This lid closes a service opening in the sloping front deck of an outdoor tracked vehicle, keeps rain and mud out and carries no payload; 60 are needed a year. It lies on a foam seal, held at 2 mm by steel stops, over a raised steel frame whose outer corners, measured in mm from the centre line and up the deck from its front edge, are (±204, 46), (±262, 186) and (±220, 293), around an opening with corners at (±189, 68), (±238, 186) and (±205, 271). The frame has sixteen M6 threads: at ±40 and ±120 on the line 57, at ±40, ±120 and ±200 on the line 281, and at (±201, 69), (±229, 136) and (±241, 207), and hands will touch the lid's edges whenever it comes off.

The lid must press the seal evenly and be safe to handle. With screws no more than about 85 mm apart, a flat sheet does this without ribs, so I use 2 mm S235, laser cut and powder coated.

Its outline follows the frame 2 mm further out all round, which covers the frame's edge and sheds water past the seal. The six corners are rounded 6 mm.

The sixteen holes are 6.6 mm, which leaves 0.3 mm round each M6 screw for the spread of the tapped frame. The screws clamp through the steel stops, so tightening them can't crush the foam or dish the sheet. The outer edges are broken 0.3 mm on both faces, because fingers go under them and a sharp laser edge would also hold its coating poorly.

CAD program (CadQuery, mm):

```python
"""Front hatch."""

import cadquery as cq

shell_t = 2
edge_break = 0.3  # on the cut edges that a hand meets
hatch_corners = [(205, 44), (264, 186), (221, 295)]
hatch_pitch, hatch_rows = 80, (57, 281)
hatch_side_screws = [(201, 69), (229, 136), (241, 207)]
CLEAR = {3: 3.4, 4: 4.5, 5: 5.5, 6: 6.6, 8: 9, 10: 11}


def both_sides(half):
    """An outline from its +x half."""
    return [*half, *((-x, y) for x, y in reversed(half))]


hatch_screws = [*((k * hatch_pitch / 2, hatch_rows[0]) for k in (-3, -1, 1, 3)), *((k * hatch_pitch / 2, hatch_rows[1]) for k in range(-5, 6, 2)),
                *both_sides(hatch_side_screws)]

thickness = shell_t

result = (
    cq.Workplane("XY")
    .polyline(both_sides(hatch_corners))
    .close()
    .extrude(thickness)
    .edges("|Z")
    .fillet(6)
    .faces("<Z or >Z")
    .edges()
    .chamfer(edge_break)
    .faces(">Z")
    .workplane(origin=(0, 0, 0))
    .pushPoints(hatch_screws)
    .hole(CLEAR[6])
)
```
